This gear turns a scanner's detectors through ±90° at 10°/s, and must slip on its hub at 34 N m so that staff can push them round by hand. A hardened single-start worm drives it, right-handed, module 2, pitch diameter 32 mm, its axis 106.3 mm from the gear's; the gear sits on an aluminium boss of 153.95 mm diameter and 18.5 mm length, squeezed with 1,770 N between the hub's flange and a steel ring, both 170 mm across. It runs greased in a closed body, and 30 are needed a year.

The centre distance leaves a pitch radius of about 90 mm, so module 2 gives 90 teeth. At the slip torque the teeth carry 34 N m / 0.09 m = 378 N.

Phosphor bronze runs well against a hardened steel worm, and also has to slide on the hub when the clutch slips. I turn it from hollow bar, then hob it on its finished bore so that teeth and bore run true.

The bore is 154 mm, a free fit on the boss. The wheel is 20 mm thick, 1.5 mm more than the boss is long, so the ring presses on the wheel and never on the boss. The tooth roots lie at 175 mm diameter, outside the 170 mm clamping faces. The teeth go all round, since after a slip any part may face the worm. They are plain helical teeth at 3.58°, the worm's lead angle, so the wheel's height needs no setting.

The part in build123d (millimetres):

```python
"""Worm wheel."""

import math
from build123d import *

MODULE, WHEEL_TEETH, WHEEL_T, HELIX, BACKLASH = 2, 90, 20, 3.58, 0.15
WHEEL_BORE = 154
DOWN = (Align.CENTER, Align.CENTER, Align.MAX)


def tan(degrees):
    return math.tan(math.radians(degrees))


def bore(diameter, depth, places, above=0):
    with Locations(*[place * Pos(0, 0, above) for place in places]):
        Cylinder(diameter / 2, depth + above, align=DOWN, mode=Mode.SUBTRACT)


def seat(diameter, depth, place):
    """A bore with a lead-in, for the hub's boss."""
    bore(diameter, depth, [place])
    with Locations(place):
        Cone(diameter / 2, diameter / 2 + 0.5, 0.5, align=DOWN, mode=Mode.SUBTRACT)


def wheel_section(z):
    """Involute teeth, turned as far as the helix has come at z; a gap faces the worm, which lies toward +Y."""
    pitch_r = MODULE * WHEEL_TEETH / 2 / math.cos(math.radians(HELIX))
    pressure = math.atan(tan(20) / math.cos(math.radians(HELIX)))
    involute = lambda a: math.tan(a) - a
    half = lambda r: math.pi / 2 / WHEEL_TEETH - BACKLASH / 2 / pitch_r + involute(pressure) - involute(math.acos(pitch_r * math.cos(pressure) / r))
    radii, edges = (pitch_r - 1.25 * MODULE, pitch_r, pitch_r + MODULE), []
    middle = lambda k: 2 * math.pi * k / WHEEL_TEETH + (z - WHEEL_T / 2) * tan(HELIX) / pitch_r
    flank = lambda k, side: [Vector(r * math.cos(middle(k) + side * half(r)), r * math.sin(middle(k) + side * half(r)), z) for r in radii]
    for k in range(WHEEL_TEETH):
        rise, fall = flank(k, -1), flank(k, 1)[::-1]
        edges += [Edge.make_three_point_arc(*rise), Edge.make_line(rise[-1], fall[0]), Edge.make_three_point_arc(*fall), Edge.make_line(fall[-1], flank(k + 1, -1)[0])]
    return Wire(edges)


with BuildPart() as wheel:
    add(Solid.make_loft([wheel_section(0), wheel_section(WHEEL_T)], ruled=True))
    seat(WHEEL_BORE, WHEEL_T, Pos(0, 0, WHEEL_T))

result = wheel.part
```
